A flag mast stands on the deck of a children's rover, and it needs a socket at its foot. Yearly need: 120.

The mast is a steel bar, 4 mm across and 62 mm long, tapped M2.5 to 8 mm deep at its lower end. An M2.5 x 16 screw comes up from below through a 0.5 mm washer and 6 mm of acrylic, and pulls the mast down. Take the deck's upper face on the mast's axis as the datum. The deck is plain only within 6 mm of that axis; beyond it there are slots and engraved lines.

A child may push the mast's tip sideways with 10 N, in any direction. The socket is in plain view, indoors, and should look like part of a spacecraft.

The push at the tip wants to lever the mast off the deck, so the socket gives it a wider foot, 8 mm across. The moment at the deck is 10 x 65 = 650 N·mm, and over the foot's 4 mm radius the screw holds it with about 163 N.

The mast stands on a 3 mm floor in a 4.3 mm bore, 10.5 mm deep. The floor also sets the screw's grip: 6.5 mm of thread. Below 1.5 mm of floor the screw would bottom in the mast.

If the socket took the whole bending moment at its floor, 620 N·mm on an 8 mm tube with a 4.3 mm bore is 13 MPa, which sintered nylon carries easily. Nylon also gives a little where a brittle plastic would split at the mouth. But sintering can leave a small bore 0.2 mm tight: one drawn at 4.1 mm could come out at 3.9 mm and keep the mast out. At 4.3 mm the mast has 0.3 mm of play, and still 0.1 mm if the bore comes out tight. The screw pulls the mast's flat end down on the floor, which keeps it upright in the wider bore. The outside steps in and tapers to 6 mm for looks.

CAD program (build123d, mm):

```python
"""Mast socket."""

from build123d import *

M2_5_CLEAR = 2.7
MAST_SOCKET, MAST_FLOOR = [(4, 0), (4, 6.5), (3.6, 6.9), (3.6, 12), (3, 13.5)], 3
MAST_BORE = 4.3  # passes the 4 mm mast even when sintered 0.2 tight
outside = MAST_SOCKET
bore = MAST_BORE
floor = MAST_FLOOR
through = M2_5_CLEAR

top = outside[-1][1]
with BuildPart() as body:
    with BuildSketch(Plane.XZ):
        Polygon((through / 2, 0), *outside, (bore / 2, top), (bore / 2, floor), (through / 2, floor), align=None)
    revolve(axis=Axis.Z)

result = body.part
```
